- Feeds ten single-pole breakers from one residual current device beside them, all in a row on one rail.
- Eleven terminals in line at 18 mm pitch, opening downward. Each opening is 9 mm wide, 8 mm high and 12 mm deep, and its screw clamps whatever lies in it.
- The supply enters at the terminal at one end, with up to 100 A; the ten others draw from it.
- 230 V, bare metal, to be covered by a separate insulating piece that needs an uninterrupted strip to hold on to.
- Below the devices 60 mm are free for wiring.
- Fitted by hand from below, into all terminals at once.
- 50,000 a year.

All the current passes one finger, so that finger sets the section. At 8 x 2 mm it has 16 mm², which is 6.3 A/mm² at 100 A. The spine is 10 x 2 mm, 20 mm², and carries the current on to the breakers. Temperature rise is still to be tested.

Copper strip 2 mm thick is blanked flat in one stroke, with no bends. The fingers leave 0.5 mm each side in the openings, so eleven can enter together. They are 14 mm long: 12 mm in the terminal and 2 mm that keep the spine off the devices, where the insulation's edge fits in.

The comb is 188 mm long. All corners are rounded to 1 mm and the blank is tumbled, so that no burr cuts a hand or the insulation.

The model, in CadQuery:

```python
"""Busbar."""

import cadquery as cq

MODULE = 18
BREAKERS = 10
COMB_T, COMB_R, SPINE, FINGER_W, FINGER_L, FINGERS = 2, 1, 10, 8, 14, BREAKERS + 1
COMB_L = MODULE * (FINGERS - 1) + FINGER_W

comb = (
    cq.Workplane("XY")
    .moveTo(0, -SPINE / 2)
    .rect(COMB_L, SPINE)
    .extrude(COMB_T)
    .center(0, FINGER_L / 2)
    .rarray(MODULE, 1, FINGERS, 1)
    .rect(FINGER_W, FINGER_L)
    .extrude(COMB_T)
    .edges("|Z")
    .fillet(COMB_R)
)

result = comb
```
